A 0.13 kg suction fan lies in a cradle in a robot's chassis, with a rubber ring round its motor to keep vibration from the shell. This part holds it down.

- The motor's axis is level and lies in the plane of the cradle's top.
- Rubber ring: 33.2 mm outside and 27.4 mm inside when free, 12 mm long, on a 27.7 mm motor. The cradle below it is two ribs, each 1.4 mm thick and 10 mm apart over their outer faces, with a half bore 32.6 mm across.
- Two posts, tops in the same plane, stand 22.5 mm to each side of the axis and take 2.9 mm tapping screws from above.
- The ceiling is 29 mm above the axis.
- The motor turns at 15,000 rpm and must touch nothing hard.
- If the carton is dropped upside down, the fan pushes up with about 64 N (50 g).
- Warm exhaust air flows past. One per robot, 100,000 a year.

The ring has to be squeezed evenly all round, so the clamp repeats the cradle's 32.6 mm bore above the axis. That leaves (32.6 - 27.7) / 2 = 2.45 mm for the ring's 2.9 mm wall and squeezes it by 0.45 mm, or 16%, enough to hold it without making the rubber hard. The cradle's ribs bear on less rubber, so they bite a little deeper than the strap.

It is a half-round strap with two feet, moulded in ABS and parted under the feet. The strap is 2.2 mm thick. It is 10 mm wide at the feet and narrows to about 8 mm at the crown, since the mould's halves shut on its flanks and these must lean by 3.2°.

The feet are 2.4 mm thick, with 3.2 mm holes over the posts. The weak point is the corner where strap and foot meet. The squeezed ring pushes up all the time: rubber of 50 Shore A, with a modulus of about 2.3 MPa, gives 0.16 x 2.3 = 0.37 MPa, which on 32.6 x 9 mm is roughly 110 N. A drop adds up to 64 N. Each side then takes up to 87 N about 5 mm from its screw, 435 N mm; with only the strap's 10 x 2.2² / 6 = 8.1 mm³ that would be 54 MPa, and ABS bears about 40. A sharp corner would raise the stress further.

So a web runs along both of its long edges, 6 mm high over the strap, from one foot to the other, and the corner between strap and foot has a radius of 1 mm. Webs on the feet alone would leave the strap above them with its 8.1 mm³. Outside, the webs lean inward with the flanks; inside, they must lean apart, or the mould couldn't open. The gap between them is therefore narrower over the crown than at the feet, which keeps the webs 1 to 2 mm thick. With them the strap has at least about 33 mm³ all along. That brings the bending stress down to about 13 MPa, and the 87 N that also pull along the strap's 34 mm² make it 16 MPa. At the crown the webs reach 16.3 + 2.2 + 6 = 24.5 mm above the axis, and the ceiling is at 29 mm. At the screws the gap is 6.2 mm wide, room for the 5.5 mm head.

CAD program (build123d, mm):

```python
"""Fan clamp."""

from build123d import *

ADD, CUT, KEEP = Mode.ADD, Mode.SUBTRACT, Mode.INTERSECT
LEFT, RIGHT = SIDES = (-1, 1)
WALL = 2.4
DRAFT = 1
SHUT_DRAFT = 3.2  # at edges where the two halves of a mould shut on each other
CLEAR = 3.2
CRADLE_R = 16.3
CRADLE_SPAN = 22.5
CRADLE_W = 10
WEB_R = 24.5  # the webs stand 6 mm over the strap
CORNER_R = 1  # between strap and foot


def both(*places):
    """Each place on the left side, then each on the right."""
    return [(x, side * y) for side in SIDES for x, y in places]


def outline(points, r=0):
    """A polygon; a third number in a point is that corner's radius."""
    with BuildSketch() as sketch:
        Polygon(*[p[:2] for p in points], align=None)
        for p in points:
            if radius := p[2] if len(p) > 2 else r:
                fillet(sketch.vertices().sort_by_distance((*p[:2], 0))[0], radius)
    return sketch.sketch


def rect(x0, x1, y0, y1, r=0):
    return outline([(x0, y0), (x1, y0), (x1, y1), (x0, y1)], r)


def pad(centre, along_x, along_y, r=0):
    x, y = centre
    return rect(x - along_x / 2, x + along_x / 2, y - along_y / 2, y + along_y / 2, r)


def prism(sketch, root, tip, draft=DRAFT, mode=ADD):
    """The sketch at height root, narrowing by the draft up or down to tip."""
    blocks = extrude(sketch, abs(tip - root), taper=draft, mode=Mode.PRIVATE).solids()
    add([Pos(0, 0, root) * (block if block.center().Z * (tip - root) > 0 else block.mirror(Plane.XY)) for block in blocks], mode=mode)


def discs(places, z0, z1, d, mode=ADD):
    with Locations(*[(x, y, (z0 + z1) / 2) for x, y in places]):
        Cylinder(d / 2, abs(z1 - z0), mode=mode)


def holes(places, z0, z1, d):
    discs(places, z0, z1, d, CUT)


def rod(a, b, d):
    """A cylinder from point to point, for bores across the pull."""
    way = Vector(b) - Vector(a)
    return Solid.make_cylinder(d / 2, way.length, Plane(a, z_dir=way))


def clamp_bore():
    return rod((-CRADLE_W, 0, 0), (CRADLE_W, 0, 0), 2 * CRADLE_R)


def clamp_flanks():
    """The strap narrows toward its crown, so that the mould's halves shut on leaning faces."""
    with BuildPart() as flanks:
        prism(pad((0, 0), CRADLE_W, 60), 0, WEB_R + 1, SHUT_DRAFT)
    return flanks.part


def clamp_webs():
    """One along each edge of strap and feet. The gap between them widens upward for the mould, and outward for the screws' heads."""
    with BuildPart() as webs:
        add(rod((-CRADLE_W, 0, 0), (CRADLE_W, 0, 0), 2 * WEB_R))
        add(clamp_flanks(), mode=KEEP)
        for side in SIDES:
            prism(outline([(-2, -2 * side), (2, -2 * side), (4, 30 * side), (-4, 30 * side)]), WEB_R + 1, -1, mode=CUT)
    return webs.part


with BuildPart() as clamp:
    add(rod((-CRADLE_W, 0, 0), (CRADLE_W, 0, 0), 2 * CRADLE_R + 4.4))
    prism(pad((0, 0), CRADLE_W, 2 * CRADLE_SPAN + 8, 1.5), 0, WALL)
    add(clamp_flanks(), mode=KEEP)
    # The corners between strap and feet carry the most
    fillet([edge for edge in clamp.edges().filter_by(Axis.X) if abs(edge.center().Z - WALL) < 0.01 and abs(edge.center().Y) < CRADLE_SPAN], CORNER_R)
    add(clamp_webs())
    add(clamp_bore(), mode=CUT)
    holes(both((0, CRADLE_SPAN)), 0, WALL, CLEAR)

result = clamp.part
```
